We need the floor of a battery bay, which also stops the battery as it slides in from the rear. The battery weighs 19 kg; allow 3 g in any direction, 560 N.

Datum: x from the bay's centre, y rearward from the battery's front face, z up from the floor's underside.

- Side plates at x ±112, 5 thick, with slots for 30 mm tabs at y 31 and 321.
- Tail plate at y 385.
- Rails on top: M4 at x ±89, y 71, 201, 331.
- Charging block below: M5 at x ±60, y 279 and 323. Its terminals and cables need x ±35, y 220 to 322 open.
- Cable clips below: M5 at x ±39.5, y 71 and 181.
- Power socket through the stop: nose 44 × 24 at z 62, floating 2 each way, M4 at x ±39.
- Fuse ahead of the stop: M5 at x ±44, z 114.

Dry, indoors, 600 a year.

Floor and stop can be one piece: a 5 mm S235 plate, laser-cut and bent up once at the front. The stop stands 128 mm above the underside, high enough to carry the fuse over the socket. Taken as a cantilever with 560 N at its top edge, it sees 560 × 123 × 6 / (224 × 25) = 74 MPa at the bend.

The plate fills the 224 mm between the side plates and is welded there. Its tabs are 4.5 mm long, so they end 0.5 mm inside the far face of a 5 mm wall.

The socket's opening is 49 × 29: its nose, 2 mm of float on every side, and 0.5 mm to spare. A 76 × 110 opening with 10 mm corners clears the charging terminals. All screws go into threads cut in the plate, so none of them needs a nut.

The part in CadQuery (millimetres):

```python
"""Battery floor. The battery's front face lies at y = 79 here, so each y is 79 more than in the brief. The part's x and z are the brief's, but the constants ending in _Z count from 58 below its underside."""

import cadquery as cq

TAIL = 473
SKIN = 4
PLATE = 5
BEND_R = 5
TAB = 4.5
SPINE_X = 112
BACK_Y = TAIL - SKIN - PLATE
BATTERY_FLOOR_Z, BATTERY_FLOOR_TABS, BATTERY_STOP = 58, (110, 400), 128
BATTERY_Y = 79
RAIL_L = 364
RAIL_X = 78
RAIL_SCREW_X = 11
RAIL_SCREWS = (-130, 0, 130)
BATTERY_SOCKET_Z = 120
SOCKET_NOSE = (44, 24, 14)
SOCKET_HOLES = 78
SOCKET_FLOAT = 2
MAIN_FUSE_Z = 172
MAIN_FUSE_HOLES = 88
CHARGE_Y = 380
CHARGE_SCREWS = (120, 44)
PAD_X = 28
PAD_SCREWS = 30
CHARGE_CLIP_Y = (150, 260)
SIDES = (1, -1)


def clip_screw(d, at=0, way=1):
    return at + way * max(d / 2 + 8.5, 11.5)


TAB_W = 30

RAIL_Y = BACK_Y - 2 - RAIL_L / 2
RAIL_PLACES = [(s * (RAIL_X + RAIL_SCREW_X), RAIL_Y + dy) for s in SIDES for dy in RAIL_SCREWS]

bend_y = BATTERY_Y + BEND_R
outer = BEND_R + PLATE

# the plate and the battery's stop
floor = (
    cq.Workplane("YZ")
    .moveTo(BACK_Y, 0)
    .lineTo(bend_y, 0)
    .tangentArcPoint((-outer, outer))
    .lineTo(BATTERY_Y - PLATE, BATTERY_STOP)
    .lineTo(BATTERY_Y, BATTERY_STOP)
    .lineTo(BATTERY_Y, outer)
    .tangentArcPoint((BEND_R, -BEND_R))
    .lineTo(BACK_Y, PLATE)
    .close()
    .extrude(SPINE_X, both=True)
)
tabs = (
    cq.Workplane("XY")
    .pushPoints([(0, y) for y in BATTERY_FLOOR_TABS])
    .rect(2 * (SPINE_X + TAB), TAB_W)
    .extrude(PLATE)
)
floor = floor.union(tabs)

# for the charging pads' terminals and cables
opening_front = CHARGE_Y - 85
opening_rear = CHARGE_Y + PAD_SCREWS / 2 + 10
opening = (
    cq.Workplane("XY", origin=(0, (opening_front + opening_rear) / 2, 0))
    .rect(2 * (PAD_X + 10), opening_rear - opening_front)
    .extrude(PLATE)
    .edges("|Z")
    .fillet(10)
)
rail_holes = cq.Workplane("XY").pushPoints(RAIL_PLACES).circle(4 / 2).extrude(PLATE)
charge_holes = (
    cq.Workplane("XY", origin=(0, CHARGE_Y, 0))
    .rarray(*CHARGE_SCREWS, 2, 2)
    .circle(5 / 2)
    .extrude(PLATE)
)
clip_holes = (
    cq.Workplane("XY")
    .pushPoints([(s * clip_screw(5, PAD_X), y) for s in SIDES for y in CHARGE_CLIP_Y])
    .circle(5 / 2)
    .extrude(PLATE)
)
floor = floor.cut(opening).cut(rail_holes).cut(charge_holes).cut(clip_holes)

# the socket and the main fuse on the stop
socket_plane = cq.Workplane("XZ", origin=(0, BATTERY_Y, BATTERY_SOCKET_Z - BATTERY_FLOOR_Z))
socket = (
    socket_plane
    .rect(*[size + 2 * SOCKET_FLOAT + 1 for size in SOCKET_NOSE[:2]])
    .extrude(PLATE)
    .edges("|Y")
    .fillet(3)
)
socket_holes = socket_plane.rarray(SOCKET_HOLES, 1, 2, 1).circle(4 / 2).extrude(PLATE)
fuse_holes = (
    cq.Workplane("XZ", origin=(0, BATTERY_Y, MAIN_FUSE_Z - BATTERY_FLOOR_Z))
    .rarray(MAIN_FUSE_HOLES, 1, 2, 1)
    .circle(5 / 2)
    .extrude(PLATE)
)
floor = floor.cut(socket).cut(socket_holes).cut(fuse_holes)

result = floor
```
